- Clamps a ball nut in the steel slider of a linear axis, so that it has no play lengthwise.
- Depths run from the slider's end face.
- Slider: M30 × 1 thread, 11.5 mm deep, on the screw's axis.
- Ball nut: 28 mm across, its end face 10 mm deep; its far end rests on a shoulder.
- A 16 mm screw turns through the middle and must not touch.
- Rubber end stops land on the slider's end face, partly over the thread, so nothing may stand out of it.
- It is tightened from that end, with the screw already in place, and thread lock keeps it from working loose.
- Load: 363 N in use, 1.7 kN when the motor stalls, in either direction.
- Greased surroundings. One per axis, 1,000 a year.

Only one direction of thrust reaches this piece; the shoulder takes the other. Still, 1.7 kN on a 30 mm thread is little, and plain C45, turned from bar and blackened, is ample.

The ring is 9.5 mm long. It fills the 10 mm in front of the nut but stays 0.5 mm below the slider's face, out of the end stops' way. The long, fine thread also keeps it square to the nut.

An 18 mm bore leaves 1 mm all round the turning screw and a broad face on the nut.

A hexagon would stand out of the slider, so the ring has two blind holes for a pin spanner, 3 mm across and 23.5 mm apart. They lie near the middle of the wall, and the spanner straddles the screw. The outer edges have 0.8 mm chamfers to start the thread.

CAD program (CadQuery, mm):

```python
"""Nut ring. M30 x 1; it clamps the ball nut against the shoulder in the slider.

z runs into the slider from the ring's outer face, which lies 0.5 mm below the slider's end face.
"""

import math
import cadquery as cq

DRILL_POINT = 118
NUT_RING_D = 30
NUT_RING_L = 9.5
NUT_RING_BORE = 18
NUT_RING_EDGE, SPANNER_D, SPANNER_PCD, SPANNER_DEPTH = 0.8, 3, 23.5, 3


def point_of(d):
    return d / 2 / math.tan(math.radians(DRILL_POINT / 2))


spanner_hole = (
    cq.Workplane("XZ")
    .polyline([
        (0, 0),
        (SPANNER_D / 2, 0),
        (SPANNER_D / 2, SPANNER_DEPTH),
        (0, SPANNER_DEPTH + point_of(SPANNER_D)),
    ])
    .close()
    .revolve(360, (0, 0, 0), (0, 1, 0))
)

nut_ring = (
    cq.Workplane("XY")
    .circle(NUT_RING_D / 2)
    .extrude(NUT_RING_L)
    .edges("%CIRCLE")
    .chamfer(NUT_RING_EDGE)
    .faces(">Z")
    .workplane()
    .hole(NUT_RING_BORE)
)

for x in (SPANNER_PCD / 2, -SPANNER_PCD / 2):
    nut_ring = nut_ring.cut(spanner_hole.translate((x, 0, 0)))

result = nut_ring
```
